A robot hangs from a curtain rod by two sprung arms with roller heads. This is the left arm, between the slider in the robot's side and the head over the rod. Datum: the robot's middle, arm at its lowest; x outward, y rear, z up.

1. Track in the side: x 20.4–26.5, y 10.7–17.7.
2. Slider: flat pad at x 24.2, z −24 to −2, with 3.7 mm sockets at y 14.25, z −5.5 and −20.5, and a 2 mm screw at z −13 that enters from the inner side.
3. Head: a slot 5.9 mm wide about x 23.4, with 3.4 mm holes in both walls at (y, z) 23.2, 70.0 and 29.5, 66.5.
4. The thickest rod, 40 mm across, lies with its centre at y 0, z 49.1 relative to the arm.
5. Loads: 38 N of spring pull; 18 N along the rod at the head, 78 mm above the track's exit.
6. Visible indoors; 100,000 a year.

Stiffness along the rod settles the material. A bar 5.8 mm thick and about 6.3 wide bends 0.4 mm under 18 N at 78 mm in aluminium, and 4.6 mm in glass-filled nylon at 6 GPa. At this volume that means die-cast A380, painted.

The shank runs straight in the track. Above it the stem leans back and passes a 40 mm rod with about 0.5 mm to spare, then turns up and forward into the head. All of this lies in one plane, so the mould parts on the middle plane and the edges have 3° of draft toward both faces.

At the bottom the arm is thinned to a 3.7 mm tongue, so the slider's pad fits within its thickness. Two pegs on the tongue carry the spring's pull and its twist; the screw, with its head sunk, only holds the pieces together.

At the head, two pegs on each face, 3.3 mm at the root and 3 mm long, stop it from turning. Their roots are filleted.

CAD program (build123d, mm):

```python
"""Left arm. It is drawn as the right one, with x outward, and mirrored at the end: in the result, outward is -x."""

import math
from functools import cache
from build123d import *

DRAFT = 0.6
SLIP = 0.1  # of fittings that are shut in
BOSS_D = 4.4
ARM_X, ARM_T = 23.4, 5.8
SHANK_Y, NECK_Y = (11, 17.5), (28.5, 35)
KNEE_Z, ELBOW_Z = (27.5, 25.5), (57, 55)  # where the front and the rear face of the stem bend
KNEE_R, ELBOW_R = (20, 14), (3, 7)
TONGUE_X, TONGUE_Z = 24.2, (-24, -2)  # the slider ends with it
ARM_SCREW_Z, ARM_SEAT_X, ARM_HOLE = sum(TONGUE_Z) / 2, 22.2, 2.5
ARM_PEG_PITCH, ARM_PEG_D, ARM_PEG_L = 15, 3.6, 1.9  # two pegs on the tongue carry the spring's pull and its moment
CAST_DRAFT = 3  # outside; twice as much in holes
SHANK_MID = sum(SHANK_Y) / 2
HEAD_Z = 77
LEG_SLOPE = 30
PADDLE_START, PADDLE_H = 20.4, (2.6, 8.6)  # the arm's tip
HEAD_PEGS = (23.6, 30.8)
HEAD_PEG_D = 3.4
HEAD_PEG_L = 3
PEG_H = sum(PADDLE_H) / 2


def square_to(axis, at):
    """The plane across an axis. Its sketch reads (y, z) across x, (x, z) across y and (x, y) across z."""
    return {"x": Plane.YZ.offset(at), "y": Plane.XZ.offset(-at), "z": Plane.XY.offset(at)}[axis]


def around(middle, size):
    return middle - size / 2, middle + size / 2


def rib(axis, tip, root, u, v, draft=DRAFT):
    """A rib, pad or pocket that spans u and v at its tip and widens by the draft toward its root."""
    with BuildPart() as part:
        for at in (tip, root):
            grow = 2 * abs(at - tip) * math.tan(math.radians(draft))
            with BuildSketch(square_to(axis, at)), Locations((sum(u) / 2, sum(v) / 2)):
                Rectangle(abs(u[1] - u[0]) + grow, abs(v[1] - v[0]) + grow)
        loft(ruled=True)
    return part.part


def peg(axis, tip, root, centre, d, draft=DRAFT):
    """A round peg, boss or hole, d across at its tip, that widens by the draft toward its root."""
    start, end = (square_to(axis, at).from_local_coords(centre) for at in (tip, root))
    length, base = abs(root - tip), (Align.CENTER, Align.CENTER, Align.MIN)
    with BuildPart(Plane(start, z_dir=end - start)) as part:
        if draft:
            Cone(d / 2, d / 2 + length * math.tan(math.radians(draft)), length, align=base)
        else:
            Cylinder(d / 2, length, align=base)
    return part.part


def outline(plane, corners, radii=()):
    """A sketch through corners; radii gives {number of a corner: radius}."""
    with BuildSketch(plane) as sketch:
        with BuildLine():
            Polyline(*corners, close=True)
        make_face()
        for k, r in dict(radii).items():
            fillet(sketch.vertices().sort_by_distance((*corners[k], 0))[0], r)
    return sketch.sketch


def on_leg(along, above):
    """(y, z) in the body of a place on the head's rear leg."""
    c, s = math.cos(math.radians(LEG_SLOPE)), math.sin(math.radians(LEG_SLOPE))
    return along * c + above * s, HEAD_Z - along * s + above * c


def leg_at_y(y, above):
    slope = math.radians(LEG_SLOPE)
    return on_leg((y - above * math.sin(slope)) / math.cos(slope), above)


@cache
def make_right_arm():
    inner, outer = around(ARM_X, ARM_T)
    corners = [(SHANK_Y[0], TONGUE_Z[0]), (SHANK_Y[1], TONGUE_Z[0]), (SHANK_Y[1], KNEE_Z[1]), (NECK_Y[1], ELBOW_Z[1]), leg_at_y(NECK_Y[1], PADDLE_H[1]),
               on_leg(PADDLE_START, PADDLE_H[1]), on_leg(PADDLE_START, PADDLE_H[0]), leg_at_y(NECK_Y[0], PADDLE_H[0]), (NECK_Y[0], ELBOW_Z[0]), (SHANK_Y[0], KNEE_Z[0])]
    profile = outline(square_to("x", ARM_X), corners, {0: 1, 1: 1, 2: KNEE_R[1], 3: ELBOW_R[1], 8: ELBOW_R[0], 9: KNEE_R[0]})
    with BuildPart() as arm:
        for way in (-1, 1):
            extrude(profile, ARM_T / 2, dir=(way, 0, 0), taper=CAST_DRAFT)
        add(rib("x", TONGUE_X, outer + 1, (0, NECK_Y[0]), (TONGUE_Z[0] - 1, TONGUE_Z[1] + 0.1), 2 * CAST_DRAFT), mode=Mode.SUBTRACT)  # the tongue
        for along in HEAD_PEGS:
            for face, end in ((inner, inner - HEAD_PEG_L), (outer, outer + HEAD_PEG_L)):
                add(peg("x", face, end, on_leg(along, PEG_H), HEAD_PEG_D - SLIP, -CAST_DRAFT))
        fillet(arm.edges().filter_by(GeomType.CIRCLE).filter_by(lambda edge: math.isclose(2 * edge.radius, HEAD_PEG_D - SLIP, abs_tol=0.01)), 0.5)
        for z in around(ARM_SCREW_Z, ARM_PEG_PITCH):
            add(peg("x", TONGUE_X, TONGUE_X + ARM_PEG_L, (SHANK_MID, z), ARM_PEG_D, -CAST_DRAFT))
        for start, end, d in ((ARM_SEAT_X, inner, BOSS_D - 0.4), (ARM_X, ARM_SEAT_X, ARM_HOLE), (ARM_X, TONGUE_X, ARM_HOLE)):
            add(peg("x", start, end, (SHANK_MID, ARM_SCREW_Z), d, 2 * CAST_DRAFT), mode=Mode.SUBTRACT)
    return arm.part


piece = make_right_arm()

with BuildPart() as part:
    add(piece.mirror(Plane.YZ))

result = part.part
```
